- Ties two upright cheek plates together under a 120 g action camera on a quadcopter, and keeps them square.
- Datum: its lower rear edge, x up the slope, y = 0 midway between the cheeks.
- The cheeks are 2 mm thick. Each has a slot 12.1 mm long and 2.1 mm high, from x = 6.95 to 19.05.
- A cross standoff, 28 mm long and 5 mm across, joins the cheeks further up. Its axis is at x = 29, and its screws pull the cheeks inward.
- The cheeks' inner faces must end up parallel, about 28 mm apart, with no rattle.
- Weight on it: 1.2 N. Low cost, flown outdoors on a racing frame, crashes included.
- 300 a year.

If the ramp were a shade narrower than the standoff, it would rattle between the cheeks. I make it 28.08 mm wide, 0.04 mm proud on each side, so the standoff's screws pinch it and its long edges set the cheeks parallel. For that, the ramp's width and the standoff's length must each keep within 0.04 mm: at worst both are then 28.04 mm, and the ramp is still not the narrower.

One tab on each side, 12 mm long, fills the cheek's 2 mm thickness and has 0.1 mm of play along the slot. Its inner corners are relieved, because a round cutter can't leave them sharp and the cheek has to seat flat.

The weight is tiny, but a crash multiplies it, so the ramp is cut from 2 mm 3K carbon-epoxy laminate, routed flat; so small a piece still costs little. Phenolic laminate won't do on a frame that flies: it has only about a fifth of the carbon's 600 MPa, and it takes up water. I open it up with a chevron and two side windows. The plate is 26 mm long and so ends 0.5 mm short of the standoff. Its front edge has a V notch. The edges stay square for the fit.

The model, in build123d:

```python
"""Cradle ramp. The cross standoff's screws pinch it between the cheeks."""

from build123d import *

PLATE_T = 2
NIP = 0.04  # a face that the screws draw tight stands proud so far
RELIEF_R = 0.85
RELIEF_IN = 0.68
CAMERA_W = 28  # between the cheeks' inner faces; also the cross standoff's length
RAMP_L = 26
RAMP_TAB = (7, 19)  # from, to
RAMP_SIDE_WINDOW = [(3, 2.5, 0.9), (21, 11.5, 0.9), (3, 11.5, 0.9)]
RAMP_CHEVRON = [(5.5, 0, 0.9), (26, 10.3, 0.9), (15.5, 0, 1.5)]
RAMP_NOTCH = (19, 6)


def mirrored(half):
    """A whole outline from its left half."""
    return half + [(x, -y, r) for x, y, r in reversed(half) if y]


def profile(corners):
    """A closed outline through corners (x, y, radius)."""
    with BuildSketch(mode=Mode.PRIVATE) as sketch:
        points = [(x, y) for x, y, _ in corners]
        clockwise = sum(a[0] * b[1] - b[0] * a[1] for a, b in zip(points, points[1:] + points[:1])) < 0
        Polygon(*(points[::-1] if clockwise else points), align=None)
        for x, y, radius in corners:
            if radius:
                fillet(sketch.vertices().sort_by_distance((x, y, 0))[0], radius)
    return sketch.sketch


def reliefs(corners, radius=RELIEF_R):
    """Dog-bones at inside corners (x, y, way in x, way in y); the ways point into the opening."""
    with BuildSketch(mode=Mode.PRIVATE) as sketch:
        with Locations([(x + dx * RELIEF_IN * radius, y + dy * RELIEF_IN * radius) for x, y, dx, dy in corners]):
            Circle(radius)
    return sketch.sketch


half, tab_end = CAMERA_W / 2 + NIP, CAMERA_W / 2 + PLATE_T
tab_from, tab_to = RAMP_TAB
with BuildPart() as ramp:
    with BuildSketch():
        add(profile(mirrored([(RAMP_NOTCH[0], 0, 1.5), (RAMP_L, RAMP_NOTCH[1], 1), (RAMP_L, half, 1), (tab_to, half, 0), (tab_to, tab_end, 0.5),
                              (tab_from, tab_end, 0.5), (tab_from, half, 0), (0, half, 1)])))
        add(reliefs([(x, side * half, way, side) for x, way in ((tab_from, -1), (tab_to, 1)) for side in (1, -1)]), mode=Mode.SUBTRACT)
        add(profile(mirrored(RAMP_CHEVRON)), mode=Mode.SUBTRACT)
        for side in (1, -1):
            add(profile([(x, side * y, r) for x, y, r in RAMP_SIDE_WINDOW]), mode=Mode.SUBTRACT)
    extrude(amount=PLATE_T)

result = ramp.part
```
